Design the wheel that makes a doll dance. It sits on a level 4 mm shaft turned by hand at 60 to 120 rpm. Above it lies a level, leather-faced disc, 42 mm across, on the doll's upright rod. The disc rests on the wheel by its own weight, 0.37 N with the doll.

Measure from the shaft's axis and the middle of the wheel's rim. The rod's axis is 16 mm to the rear and 7.5 mm to the side. At its lowest the leather is 6.5 mm above the shaft's axis; each turn of the shaft must raise it 3 mm and lower it again, while friction turns it at about 0.4 of shaft speed. The shaft has a 1 mm cross hole 3.75 mm to the rear. Another cam starts 9 mm to the front, a worm's hub 21.8 mm to the rear. It should run quietly. Quantity: 200 a year.

One round wheel, bored off centre, can do both jobs: its rim drives the leather while its eccentricity lifts it. A 3 mm rise needs an offset of 1.5 mm, and a lowest contact at 6.5 mm then makes the radius 8 mm. The speed ratio follows: 8 × 16 / (16² + 7.5²) = 0.41.

The wheel is turned from beech, which grips leather, runs quietly and is ample for 0.37 N. The rim is 3.5 mm wide with 0.5 mm chamfers, so that no sharp edge cuts the facing.

A 12 mm hub, reaching 8 mm overall, takes the cross pin 5.5 mm from the front face. It is concentric with the rim and 2 mm smaller in radius, so it never touches the disc. The thin side of the hub still has 2.5 mm of wood. The off-centre 4.05 mm bore and the pin hole are drilled in a jig after turning.

CAD program (build123d, mm):

```python
"""Eccentric. The origin is the rim's centre on the front face, and z runs to the rear: the shaft's axis is at y = -1.5, the middle of the rim at z = 1.75."""

from build123d import *

SLIP = 0.05  # the bore is this much over the shaft
SHAFT_D = 4
PIN_D = 1
ECC_D = 16
ECC_T = 3.5
ECC_HUB_D = 12
ECC_L = 8
ECC_OFF = 1.5
ECC_PIN_Z = 5.5
ECC_EDGE = 0.5


def turned(profile):
    """A body of revolution about z from (radius, z) corners."""
    with BuildPart() as body:
        with BuildSketch(Plane.XZ):
            Polygon(*profile, align=None)
        revolve(axis=Axis.Z)
    return body.part


def eccentric_profile(d, hub_d):
    return [(0, 0), (d / 2 - ECC_EDGE, 0), (d / 2, ECC_EDGE), (d / 2, ECC_T - ECC_EDGE), (d / 2 - ECC_EDGE, ECC_T), (hub_d / 2, ECC_T), (hub_d / 2, ECC_L), (0, ECC_L)]


d = ECC_D
hub_d = ECC_HUB_D
off = ECC_OFF

with BuildPart() as wheel:
    add(turned(eccentric_profile(d, hub_d)))
    with Locations((0, -off)):
        Hole((SHAFT_D + SLIP) / 2)
    with Locations(Location((0, -off, ECC_PIN_Z), (0, 90, 0))):
        Hole(PIN_D / 2)

result = wheel.part
```
